In a walking toy the last gear wheel turns loosely on the crankshaft and drives it through this part. If a child holds the legs, the drive must slip at about 50 mN·m and take up again by itself. Datum: the wheel's side face on the shaft axis, measured away from the wheel.

- The shaft is 3 mm thick, knurled where this part sits, and must turn with it.
- The PA6 wheel has six radial ridges on that face, 0.6 mm high, 1.5 mm wide at the foot and 0.3 mm at the crest, from radius 2.35 to 3.85 mm. A spring presses it this way with 10 N.
- The gearbox wall stands at 7.5 mm. The part also keeps the shaft from shifting toward that wall.
- 80 rpm, greased, indoors.
- 100,000 a year.

Six grooves match the wheel's ridges: 0.6 mm deep, with 45° flanks. With 10 N at a mean radius of 3.1 mm and a friction of 0.2, the ridges start to climb at 10 × 3.1 × 1.5 = 47 mN·m, need about 60 at the crest, and drop into the next groove when the legs are free. The grooves run from radius 2.1 mm out through the rim, so the ends of the ridges stay free.

The disc that carries them is 8 mm wide and 2 mm thick. Behind it a sleeve of about 5.5 mm brings the length to 7.3 mm. That leaves 0.2 mm to the gearbox wall, so the hub's end also locates the shaft, and it gives the press fit a long grip: the bore is 2.95 mm on the 3 mm shaft, whose knurl bites into the acetal and still carries the torque when the fit relaxes.

Acetal slides well against the PA6 wheel and wears slowly. One injection moulding gives the grooves, the sleeve and the bore together.

The part in build123d (millimetres):

```python
"""Clutch hub. The wheel's side face lies at Z = -1, and the part runs from there toward -Z."""

from math import acos, copysign, radians, sin, tan
from build123d import *

DRAFT = 0.6
AXLE_D = 3
OUTPUT_Z = (-1, 1.8)
CLUTCH_TEETH, CLUTCH_R, CLUTCH_RISE, SHAFT_COLLAR = 6, (2.2, 4), 0.6, (5, 7.1, 8.3)


def outline(points, z=0, grow=0, smooth=False):
    """A closed wire through corners (x, y, radius) at height z, moved outward by grow."""
    spots = [Vector(p[0], p[1], z) for p in points]
    trios = lambda v: zip(v[-1:] + v[:-1], v, v[1:] + v[:1])
    turn = copysign(1, sum(b.cross(c).Z for _, b, c in trios(spots)))
    moved = []
    for a, b, c in trios(spots):
        m, n = ((q - p).normalized().cross(Vector(0, 0, turn)) for p, q in ((a, b), (b, c)))
        moved.append(b + (m + n) * (grow / (1 + m.dot(n))))
    if smooth:
        return Wire([Edge.make_spline(moved, periodic=True)])
    corners = []
    for (a, b, c), p in zip(trios(moved), points):
        u, v = (a - b).normalized(), (c - b).normalized()
        r = max(p[2] + grow * turn * copysign(1, v.cross(u).Z), 0.2) if len(p) > 2 and p[2] else 0
        half = acos(u.dot(v)) / 2
        corners.append((b + u * (r / tan(half)), b + (u + v).normalized() * (r / sin(half) - r), b + v * (r / tan(half))) if r else (b,))
    edges = []
    for this, after in zip(corners, corners[1:] + corners[:1]):
        if len(this) > 1:
            edges.append(Edge.make_three_point_arc(*this))
        edges.append(Edge.make_line(this[-1], after[0]))
    return Wire(edges)


def pad(points, z0, z1, draft=DRAFT, grow=0, smooth=False):
    """A prism that has the given outline at z0 and widens by draft toward z1."""
    if not draft:
        return Solid.extrude(Face(outline(points, z0, grow, smooth)), (0, 0, z1 - z0))
    return Solid.make_loft([outline(points, z0, grow, smooth), outline(points, z1, grow + abs(z1 - z0) * tan(radians(draft)), smooth)], ruled=True)


def turned(profile, on=Plane.XY):
    """A solid turned about the plane's normal from corners (radius, place, corner radius)."""
    return on * Solid.revolve(Plane.XZ * Face(outline(profile)), 360, Axis.Z)


def lead_in_bore(at, d, z0, z1, land=20):
    """A bore with a chamfer at both mouths; it fits for land from z0, and opens with draft beyond."""
    r, end = d / 2, abs(z1 - z0)
    relief = [(r, land), (r + 0.05, land + 0.1), (r + 0.05 + (end - land) * tan(radians(DRAFT)), end - 0.3)] if end > land + 1 else [(r, end - 0.3)]
    mouth = relief[-1][0] + 0.3
    return turned([(0, -1), (r + 0.3, -1), (r + 0.3, 0), (r, 0.3), *relief, (mouth, end), (mouth, end + 1), (0, end + 1)], Plane((*at, z0), z_dir=(0, 0, z1 - z0)))


def clutch_ridge(reach):
    z = OUTPUT_Z[0]
    return Plane.YZ * pad([(-CLUTCH_RISE - 0.35, z + 0.2), (CLUTCH_RISE + 0.35, z + 0.2), (0.15, z - CLUTCH_RISE), (-0.15, z - CLUTCH_RISE)], CLUTCH_R[0] - reach, CLUTCH_R[1] + reach, 0)


z, back = OUTPUT_Z[0], -SHAFT_COLLAR[2]
with BuildPart() as hub:
    add(turned([(0, back), (2.7, back), (2.8, z - 2), (CLUTCH_R[1], z - 2), (CLUTCH_R[1], z), (0, z)]))
    with PolarLocations(0, CLUTCH_TEETH):
        add(clutch_ridge(0.1), mode=Mode.SUBTRACT)
    add(lead_in_bore((0, 0), AXLE_D - 0.05, back, z), mode=Mode.SUBTRACT)

result = hub.part
```
